Needed: the end segment of the little finger for an artificial hand, 50 a year. It should look like a fingertip with a nail, and stay within 40 mm of its joint and 17 mm of width.

From the joint axis: the neighbouring segment ends in a tongue 6.8 mm wide and 7.4 mm in radius. Round stubs of 8.4 mm diameter stand out 1.5 mm from each side of it. The tongue's tail reaches 9.4 mm, ends in front 5° below the neighbour's long axis, and must stop on this part when the finger is open.

The joint swings 65°, from 7° of bend when open to 72° when shut. A rubbery bar of 4.5 × 1.5 mm lies along the axis, is twisted by the tongue, and has to be held here at both ends.

A 0.8 mm cord, 4.3 mm below the axis, closes the finger with up to 65 N. It ends here in a spliced eye. A rubber grip pad, 11 × 7.5 × 1.5 mm with round ends, goes on the gripping side. The tip also takes 25 N backward.

Four things meet in a piece that ends 36 mm past its joint: joint, return spring, cord end and grip pad. PETG printed on its side gives a smooth back and lets bending run along the layers.

The joint end is a fork, 7.4 mm wide inside. Its 8.7 mm seats are open toward the joint, so the stubs slide in and the cord draws them home. A slot through both cheeks takes the bar and its glue.

The tail stops on a ledge: 25 N × 28.4 mm ÷ 8.6 mm is 83 N, or 8 MPa on 1.6 × 6.8 mm.

The cord's eye drops over a 3.4 mm post under the pad, which then keeps it there. The eye lies 0.8 mm above the post's root, so 65 N bends the post with only 13 MPa. The channel starts 0.8 mm higher than the cord leaves the tongue, to keep more wall under it.

The part in build123d (millimetres):

```python
"""Little tip."""

import math
from functools import cache
from itertools import accumulate
from build123d import *

SLIDE = 0.3  # play a side where printed pieces slide
GLUE = 0.1  # gap a side where they are glued
PULLED = 0.2
CORD_D = 0.8
CORD_HOLE = 2.4
MOUTH_RISE, RAISED_MOUTHS = 0.8, ("Index", "Middle", "Ring", "Little")  # in these tips the channel starts higher, and leaves a full lip under the cord
PALM_MOUTH_RISE = 1.2  # the same where the little finger's channel leaves the palm, close over the cover's bed
HINGE_W = 4.5
HINGE_T = 1.5
SLOT_W = HINGE_W + GLUE
SLOT_T = HINGE_T + GLUE
SLOT_FLARE = 0.3
TRUNNION_D, TRUNNION_L, TRUNNION_PLAY = 8.4, 1.5, 0.15  # hollow stubs on each tongue carry the load, and the bar only twists
KNUCKLE_R, KNUCKLE_TAIL, KNUCKLE_TONGUE = 10, 3.5, 10
MIDDLE_R, MIDDLE_TAIL, MIDDLE_TONGUE = 8.7, 2.3, 8
JOINT_GAP, LEDGE_ANGLE, LEDGE_PLAY = 0.4, 178, 0.5
THUMB_LEDGES, THUMB_TOOTH, THUMB_LIPS = (188, 207), 20, (0.5, 0.7)  # each of the thumb's tails is a tooth between two ledges, which end its swing both ways
GRIP_L, GRIP_W, GRIP_T, GRIP_SUNK = 11, 7.5, 1.5, 1.2
POST_D, POST_ROOM, POST_H = 3.4, 6.2, 3.2  # under each pad, for the eye that is spliced in the cord
PAD_LEAN, PAD_DEPTH = 35, 4.6  # the index finger's pad leans toward its tip, to face the thumb's
NAIL_L, NAIL_W, NAIL_DEPTH = 11, 9.5, 0.5
FINGER_FULLNESS = 2.4
TIP_ROWS = [(0, 8.9, 8.4, 0), (0.28, 8.2, 7.6, 0), (0.5, 8.3, 7.7, 0.1), (0.66, 7.7, 7.1, 0.43), (0.8, 7.5, 6.9, 0.74), (0.9, 6.6, 6, 0.94), (0.965, 4.6, 4.1, 1.05), (1, 1.2, 1.1, 1.1)]
DIGITS = {
    "Index": dict(at=(108, -18.5, 10), turn=(0, 0, 0), bend=(12, 40), swing=(75, 65), base=31, tip=37, curl=7, girth=1),
    "Middle": dict(at=(108, 2.3, 10), turn=(0, 0, 0), bend=(21, 25), swing=(75, 65), base=38, tip=44, curl=8, girth=1),
    "Ring": dict(at=(108, 23.1, 10), turn=(0, 0, 0), bend=(22, 14), swing=(75, 65), base=35, tip=45, curl=6, girth=1),
    "Little": dict(at=(101, 43, 3), turn=(7, 0, 0), bend=(12, 20), swing=(75, 65), base=27, tip=36, curl=5, girth=0.85),
    "Thumb": dict(at=(75, -39, -19), turn=(14, 54, 163), bend=(0, 0), swing=(27, 36), base=30, tip=34, curl=-3, girth=1)}
PINCH = (20, 20)  # with nothing in the hand, the index finger's joints swing this far and its pad meets the thumb's


def sin(angle):
    return math.sin(math.radians(angle))


def cos(angle):
    return math.cos(math.radians(angle))


def polar(radius, angle):
    return Vector(radius * cos(angle), radius * sin(angle))


def spot(frame, *point):
    return (frame * Pos(*point)).position


def rod(start, end, d):
    start, end = Vector(start), Vector(end)
    return Solid.make_cylinder(d / 2, (end - start).length, Plane(start, z_dir=end - start))


def outline(corners):
    """A flat shape through corners (x, y), which are rounded where a radius follows."""
    with BuildSketch() as shape:
        with BuildLine():
            Polyline(*[tuple(c)[:2] for c in corners], close=True)
        make_face()
        for corner in corners:
            if isinstance(corner, tuple) and len(corner) > 2:
                fillet(shape.vertices().sort_by_distance((*corner[:2], 0))[0], corner[2])
    face = shape.sketch.face()
    return face if face.normal_at().Z > 0 else -face


def fan(radius, start, end):
    with BuildSketch() as shape:
        with BuildLine():
            arc = CenterArc((0, 0), radius, start, end - start)
            Polyline(arc @ 1, (0, 0), arc @ 0)
        make_face()
    return shape.sketch


def swept(radius, start, end, reach=45):
    """All that a limb of this radius covers while it swings about the origin."""
    with BuildSketch() as shape:
        with BuildLine():
            arc = CenterArc((0, 0), radius, end + 90, 180 - (end - start))
            Polyline(arc @ 1, arc @ 1 + polar(reach, start), polar(1.3 * reach, (start + end) / 2), arc @ 0 + polar(reach, end), arc @ 0)
        make_face()
    return shape.sketch


def slab(shape, plane, start, end):
    """A flat shape, set on a plane and drawn out between two heights above it."""
    return [Solid.extrude(plane.offset(start) * face, plane.z_dir * (end - start)) for face in shape.faces()]


def faired(rows, count):
    """Rows of sizes at even steps, on curves that pass through the given rows and never overshoot them."""
    steps = [math.hypot(b[0] - a[0], max(abs(v - u) for u, v in zip(a[1:], b[1:]))) for a, b in zip(rows, rows[1:])]
    rates = [[(v - u) / h for u, v in zip(a, b)] for a, b, h in zip(rows, rows[1:], steps)]
    slopes = [rates[0], *([2 * p * q / (p + q) if p * q > 0 else 0 for p, q in zip(a, b)] for a, b in zip(rates, rates[1:])), rates[-1]]
    starts, out = [0, *accumulate(steps)], []
    for i in range(count):
        run = i * starts[-1] / (count - 1)
        k = max(n for n in range(len(steps)) if starts[n] <= run)
        t, h = (run - starts[k]) / steps[k], steps[k]
        out.append([(1 + 2 * t) * (1 - t) ** 2 * a + t * (1 - t) ** 2 * h * p + t * t * (3 - 2 * t) * b + t * t * (t - 1) * h * q for a, b, p, q in zip(rows[k], rows[k + 1], slopes[k], slopes[k + 1])])
    return out


def skin(rings, plane=Plane.YZ, count=14):
    """A smooth solid through closed rings of points, each at its height above the plane."""
    sections = []
    for height, *sizes in faired([[h, *(v for point in ring for v in point)] for h, ring in rings], count):
        points = [plane.from_local_coords((u, v, height)) for u, v in zip(sizes[::2], sizes[1::2])]
        sections.append(Wire([Edge.make_spline(points, periodic=True, parameters=list(range(len(points) + 1)))]))
    return Solid.make_loft(sections)


def sculpted(rows, plane=Plane.YZ, count=14, wall=0):
    """A skin through ovals: height, limits across, limits up, and fullness (2 is an ellipse). With a wall: the room inside."""
    rings = []
    for height, u0, u1, v0, v1, full in rows:
        turns = [(k + 0.5) * 22.5 for k in range(16)]
        unit = [polar((abs(cos(a)) ** full + abs(sin(a)) ** full) ** (-1 / full), a) for a in turns]
        rings.append((height, [((u0 + u1) / 2 + p.X * ((u1 - u0) / 2 - wall), (v0 + v1) / 2 + p.Y * ((v1 - v0) / 2 - wall)) for p in unit]))
    return skin(rings, plane, count)


def knuckle(name):
    """The frame of a digit's first joint in the palm, before it bends."""
    splay, pitch, roll = DIGITS[name]["turn"]
    return Pos(DIGITS[name]["at"]) * Rot(0, 0, splay) * Rot(0, pitch, 0) * Rot(roll, 0, 0)


def closing(name, joint):
    """How far a joint swings from the open to the shut empty hand."""
    return (PINCH if name == "Index" else DIGITS[name]["swing"])[joint]


def base_frame(name, pulled=PULLED):
    return knuckle(name) * Rot(0, DIGITS[name]["bend"][0] + (pulled - PULLED) * closing(name, 0), 0)


def middle_joint(name, pulled=PULLED):
    return base_frame(name, pulled) * Pos(DIGITS[name]["base"], 0, 0)


def tip_frame(name, pulled=PULLED):
    return middle_joint(name, pulled) * Rot(0, DIGITS[name]["bend"][1] + (pulled - PULLED) * closing(name, 1), 0)


def facing_back(x):
    return Plane((x, 0, 0), x_dir=(-1, 0, 0), z_dir=(0, 1, 0))


def joint_sizes(name, joint):
    """Radius, radius of the tongue's tail, tongue width, and the bend as it stands, open and shut."""
    digit = DIGITS[name]
    r, tail, tongue = (size * digit["girth"] for size in ((KNUCKLE_R, KNUCKLE_TAIL, KNUCKLE_TONGUE), (MIDDLE_R, MIDDLE_TAIL, MIDDLE_TONGUE))[joint])
    bend, swing = digit["bend"][joint], digit["swing"][joint]
    return r, r + tail, tongue, bend, bend - PULLED * swing, bend + (1 - PULLED) * swing


def ledge_angle(name, joint):
    """Where a tail lies in its fork when the hand is open."""
    return THUMB_LEDGES[joint] if name == "Thumb" else LEDGE_ANGLE


def hinge_slot(plane, angle, stations):
    """A bar's slot along a joint's axis. Stations: the height above the plane, and whether the slot flares there to lead the bar's nose in."""
    side = [(height, SLOT_T / 2 + flared * SLOT_FLARE) for height, flared in stations]
    across = Plane(plane.origin, x_dir=plane.z_dir, z_dir=plane.x_dir * cos(angle) + plane.y_dir * sin(angle))
    return slab(outline([*side, *((height, -half) for height, half in reversed(side))]), across, -SLOT_W / 2, SLOT_W / 2)


def fork_hinge_slot(name, joint, plane, start, end):
    floor = joint_sizes(name, joint)[2] / 2 + TRUNNION_L + SLIDE
    return hinge_slot(plane, 90, [(start, False), (-floor - SLOT_FLARE, False), (-floor, True), (floor, True), (floor + SLOT_FLARE, False), (end, False)])


def fork_slot(name, joint, plane):
    r, tail, tongue, _, opened, shut = joint_sizes(name, joint)
    ledge = ledge_angle(name, joint)
    with BuildSketch() as slot:
        add(swept(r + JOINT_GAP, -shut, 30, 2.5 * r))
        if name == "Thumb":  # the fork's lip reaches over the tooth, and ends blunt
            add(fan(tail + JOINT_GAP, ledge - THUMB_TOOTH - (shut - opened) - LEDGE_PLAY, ledge + LEDGE_PLAY))
            Rectangle(THUMB_LIPS[joint] * r, 2 * r, align=(Align.MAX, Align.MIN))
        else:
            add(fan(tail + JOINT_GAP, 30, ledge + LEDGE_PLAY))
        if joint:  # a tip's lip under the tongue ends blunt
            Rectangle(0.7 * r, 2 * r, align=Align.MAX)
    with BuildSketch() as seat:  # the trunnions slide in from the cheeks' ends, and the cord draws them home
        Circle(TRUNNION_D / 2 + TRUNNION_PLAY)
        Rectangle(r + JOINT_GAP, TRUNNION_D + 2 * TRUNNION_PLAY, align=(Align.MIN, Align.CENTER))
    half = tongue / 2 + SLIDE
    return slab(slot.sketch, plane, -half, half) + slab(seat.sketch, plane, -half - TRUNNION_L, half + TRUNNION_L)


def fork_end(r, step=0):
    """What lies before a fork's round cheeks, and under them as far back as step."""
    with BuildSketch() as beyond:
        Polygon((0, 3 * r), (0, -r), (-step, -r), (-step, -3 * r), (3 * r, -3 * r), (3 * r, 3 * r), align=None) if step else Rectangle(3 * r, 6 * r, align=(Align.MIN, Align.CENTER))
        Circle(r, mode=Mode.SUBTRACT)
    return beyond.sketch


def cord_mouth(name, joint, side):
    """Where the cord enters a segment, seen from the joint: ahead of it (1) or behind it (-1)."""
    r = joint_sizes(name, joint)[0]
    rise = MOUTH_RISE if name in RAISED_MOUTHS and (joint, side) == (1, 1) else 0
    if (name, joint, side) == ("Little", 0, -1):
        rise = PALM_MOUTH_RISE
    return Vector(side * (r + 1), 0, rise - 0.58 * r)


def fingertip(name):
    """The frame on the axis of the fingertip, under the middle of the nail."""
    digit = DIGITS[name]
    return Pos(0.79 * digit["tip"], 0, -0.72 * digit["curl"]) * Rot(0, math.degrees(math.atan(2.2 * digit["curl"] / digit["tip"])), 0)


def grip_frame(name):
    """The floor of the grip pad's recess, z outward. The thumb's pad lies flat on the index finger's in the pinch."""
    if name == "Thumb":
        return tip_frame(name, 1).inverse() * tip_frame("Index", 1) * grip_frame("Index") * Pos(0, 0, 2 * GRIP_T) * Rot(180, 0, 0)
    if name == "Index":
        return fingertip(name) * Pos(1.5, 0, 0) * Rot(0, -PAD_LEAN, 0) * Pos(0, 0, -PAD_DEPTH) * Rot(180, 0, 0)
    return fingertip(name) * Pos(-1, 0, GRIP_SUNK - 6.6 * DIGITS[name]["girth"]) * Rot(180, 0, 0)


def post_frame(name):
    """On the post's axis, where the cord's eye lies; x points the way that the cord leaves."""
    mouth = spot(grip_frame(name).inverse(), *cord_mouth(name, 1, 1))
    return grip_frame(name) * Pos(0, 0, CORD_D - POST_H) * Rot(0, 0, math.degrees(math.atan2(mouth.Y, mouth.X)))


def make_tip_segment(name):
    digit = DIGITS[name]
    length, girth, curl = digit["tip"], digit["girth"], digit["curl"]
    r = joint_sizes(name, 1)[0]
    rows = [(share * length, -w * girth, w * girth, -h * girth - bent * curl, h * girth - bent * curl, FINGER_FULLNESS) for share, w, h, bent in TIP_ROWS]
    with BuildPart() as segment:
        add(sculpted([(-r - 1, *rows[0][1:]), *rows], count=20))
        add(slab(fork_end(r), facing_back(0), -20, 20), mode=Mode.SUBTRACT)
        add(fork_slot(name, 1, facing_back(0)), mode=Mode.SUBTRACT)
        add(fork_hinge_slot(name, 1, facing_back(0), -20, 20), mode=Mode.SUBTRACT)
        with BuildPart(mode=Mode.SUBTRACT):  # the nail lies a little below the skin
            with BuildSketch(Plane(fingertip(name) * Pos(1.5, 0, 0))):
                RectangleRounded(NAIL_L * girth, NAIL_W * girth, 3.5 * girth)
            extrude(amount=12)
            crown = 6.4 * girth - NAIL_DEPTH
            add(rod(spot(fingertip(name), -12, 0, crown - 9), spot(fingertip(name), 12, 0, crown - 10), 19), mode=Mode.SUBTRACT)
        if name in ("Index", "Thumb"):  # a flat, so that the pads meet first
            add(rod(spot(grip_frame(name), 0, 0, GRIP_T / 2), spot(grip_frame(name), 0, 0, 5), 1.6 * GRIP_L), mode=Mode.SUBTRACT)
        with BuildSketch(Plane(grip_frame(name))):
            SlotOverall(GRIP_L + 2 * GLUE, GRIP_W + 2 * GLUE)
        extrude(amount=5, mode=Mode.SUBTRACT)
        with BuildSketch(Plane(grip_frame(name))):
            Circle(POST_ROOM / 2)
            Circle(POST_D / 2, mode=Mode.SUBTRACT)
        extrude(amount=-POST_H, mode=Mode.SUBTRACT)
        start, end = cord_mouth(name, 1, 1), spot(post_frame(name), POST_ROOM / 2 - CORD_D / 2, 0, 0)
        add(rod(start - (end - start).normalized() * 3, end, CORD_HOLE), mode=Mode.SUBTRACT)
    return segment.part


@cache
def make_little_tip():
    return make_tip_segment("Little")


result = make_little_tip()
```
